- Job: hold the two rear ends of a saddle's rail frame at their spacing.
- It fits over two vertical M8 bolts, 110 mm apart. Take the line between their axes as the datum.
- On each bolt it is clamped between the frame's steel eye below and a coil spring's wire eye above, with 10 N m on the bolt.
- Its thickness lifts the springs, so it may be at most 5 mm.
- The seat-post clamp can come to 2 mm in front of the datum line, midway between the bolts. Behind the line there is free room.
- Load: up to 250 N along the line between the bolts, if it takes the whole sideways load on the seat.
- Rain and road vibration.
- Quantity: 30,000 a year.

A straight wire with an eye curled at each end does this without a weld or a punched part. The eyes have a 9 mm bore for the M8 bolts and wrap 290°, so the bolt clamps on nearly a full ring.

The straight runs beside the eyes, 6.5 mm behind the bolt axes, which keeps it out of the clamp's way. That offset bends the wire: 250 N × 6.5 mm / 6.3 mm³ = 259 MPa, plus 20 MPa of tension. S355 carries this at 4 mm diameter. In 3 mm wire the same load gives about 600 MPa, and the wire would yield. At 4 mm the brace also stays within the 5 mm allowed under the springs.

Both eyes lie in the plane of the straight, so a wire former makes the piece in one pass. It is then dip coated against rust.

The model, in CadQuery:

```python
"""Cross brace."""

import math

import cadquery as cq

EYE_BORE = 9  # medium clearance in all wire eyes
REAR_Y = 55  # half the spacing of the rear pair, under the sit bones
BRACE_D = 4
BRACE_WRAP = 290
BRACE_EYE_R = (EYE_BORE + BRACE_D) / 2


def eye_point(y, angle):
    """A point on the centreline of the eye around (0, y)."""
    a = math.radians(angle)
    return BRACE_EYE_R * math.cos(a), y + BRACE_EYE_R * math.sin(a)


def brace_form():
    """A straight with an eye at each end."""
    return (
        cq.Workplane("XY")
        .moveTo(*eye_point(-REAR_Y, -BRACE_WRAP))
        .threePointArc(eye_point(-REAR_Y, -BRACE_WRAP / 2), (BRACE_EYE_R, -REAR_Y))
        .lineTo(BRACE_EYE_R, REAR_Y)
        .threePointArc(eye_point(REAR_Y, BRACE_WRAP / 2), eye_point(REAR_Y, BRACE_WRAP))
    )


start = eye_point(-REAR_Y, -BRACE_WRAP)
wrap = math.radians(BRACE_WRAP)
heading = (math.sin(wrap), math.cos(wrap), 0)

result = (
    cq.Workplane(cq.Plane(origin=(*start, 0), xDir=(0, 0, 1), normal=heading))
    .circle(BRACE_D / 2)
    .sweep(brace_form())
)
```
